This hub joins a track sprocket to its drive shaft on an outdoor robot. The datum is the outer face of the shaft bearing's inner ring, with distances outward.

- Shaft: 25 mm, ending at 70 mm. Its key is 8 mm wide and 40 long, from 23 to 63 mm, and stands 3 mm proud.
- An end cap with a 2 mm spigot clamps the hub against the bearing ring. The cap is 46 mm across, and its O-ring seals on the hub's end face between 36 and 41.4 mm.
- A shaft seal for 38 mm runs on the hub from 2 to 9 mm.
- Sprocket: a plastic body with a 38.1 mm bore, from 19 to 67 mm. Four metal sleeves through it, on an 84 mm circle, take M8 bolts.
- Peak torque 120 Nm, with 1,257 N of belt pull at 43 mm.
- Water, mud and grit reach everything outside the seal.
- 40 a year.

The seal lip runs directly on this part, and rust would soon cut the lip. So the hub is 304 stainless, turned and reamed in one chucking to keep seal track, bore and flange true to each other.

One 38 mm diameter serves both the seal and the sprocket's bore. The hub is 73 mm long, 3 mm more than the shaft reaches, so the cap presses on the hub and not on the shaft's end.

The broached keyway runs right through; the cap's O-ring lies outside it, and keeps water from passing the shaft seal that way. At peak the key carries 120 / 0.0125 = 9,600 N on 3 x 32 mm of flat side, or 100 MPa. 304 yields at about twice that.

A flange 102 mm across and 6 thick bears on the sprocket's outer face. Its four 9 mm holes pass the bolts, each of which transmits 120 / (4 x 0.042) = 714 N. Four 24 mm holes between them lighten the flange.

The part in FreeCAD (millimetres):

```python
"""Sprocket hub. z runs outward along the shaft; the brief's datum, the bearing ring's outer face, lies at z = 52."""

import math
import FreeCAD as App
import Part
from FreeCAD import Vector

CLEAR = {3: 3.4, 4: 4.5, 5: 5.5, 6: 6.6, 8: 9, 10: 11}
BEARING = {6202: (15, 21.4, 35, 11), 6204: (20, 28.6, 47, 14), 6205: (25, 33.6, 52, 15), 6805: (25, 28.8, 37, 7)}


def polar(r, angle, centre=(0, 0)):
    return centre[0] + r * math.cos(math.radians(angle)), centre[1] + r * math.sin(math.radians(angle))


def ring(d, count, start=0):
    return [polar(d / 2, start + 360 * k / count) for k in range(count)]


def pair(x, middle=0):
    return middle - x, middle + x


HULL_X = 130
TRACK_X = 225
HOUSING_SEATS = (9, 37)  # the shoulders of the two 6205
DRIVE_MID = TRACK_X - HULL_X
HUB_D, HUB_NOSE = 38, HOUSING_SEATS[1] + BEARING[6205][3]
SPROCKET_WEB = 24
SPROCKET_PCD = 84
HUB_END = DRIVE_MID + SPROCKET_WEB + 6
KEY = (8, 7, 40)
KEYWAY_TOP = 15.8


def chamfered(profile):
    """The corners of a turned profile; (r, z, c) stands for a chamfer of c."""
    points = []
    for a, p, b in zip(profile[-1:] + profile[:-1], profile, profile[1:] + profile[:1]):
        if len(p) < 3:
            points.append(p)
        else:
            points += [tuple(p[k] + (q[k] - p[k]) * p[2] / math.dist(p[:2], q[:2]) for k in (0, 1)) for q in (a, b)]
    return points


def section(profile):
    """The half section of a turned piece, to revolve about z."""
    points = [Vector(r, 0, z) for r, z in chamfered(profile)]
    return Part.Face(Part.makePolygon(points + points[:1]))


def holes(points, d):
    """Cutters for holes along z, through the whole hub."""
    return [Part.makeCylinder(d / 2, HUB_END - HUB_NOSE + 2, Vector(x, y, HUB_NOSE - 1)) for x, y in points]


def block(xs, ys, zs):
    return Part.makeBox(xs[1] - xs[0], ys[1] - ys[0], zs[1] - zs[0], Vector(xs[0], ys[0], zs[0]))


SPROCKET_HUB = [(12.5, HUB_NOSE, 0.5), (HUB_D / 2, HUB_NOSE, 1), (HUB_D / 2, DRIVE_MID + SPROCKET_WEB), (51, DRIVE_MID + SPROCKET_WEB, 0.5), (51, HUB_END, 1), (12.5, HUB_END, 0.5)]
SPROCKET_BOLTS = ring(SPROCKET_PCD, 4, 45)
HUB_HOLES, HUB_HOLE_D = ring(72, 4), 24  # in the flange, between the bolts


def make_sprocket_hub():
    hub = section(SPROCKET_HUB).revolve(Vector(0, 0, 0), Vector(0, 0, 1), 360)
    hub = hub.cut(block((0, KEYWAY_TOP), pair(KEY[0] / 2), (HUB_NOSE, HUB_END)))
    for hole in holes(SPROCKET_BOLTS, CLEAR[8]) + holes(HUB_HOLES, HUB_HOLE_D):
        hub = hub.cut(hole)
    return hub.removeSplitter()


result = make_sprocket_hub()
Part.show(result)
```
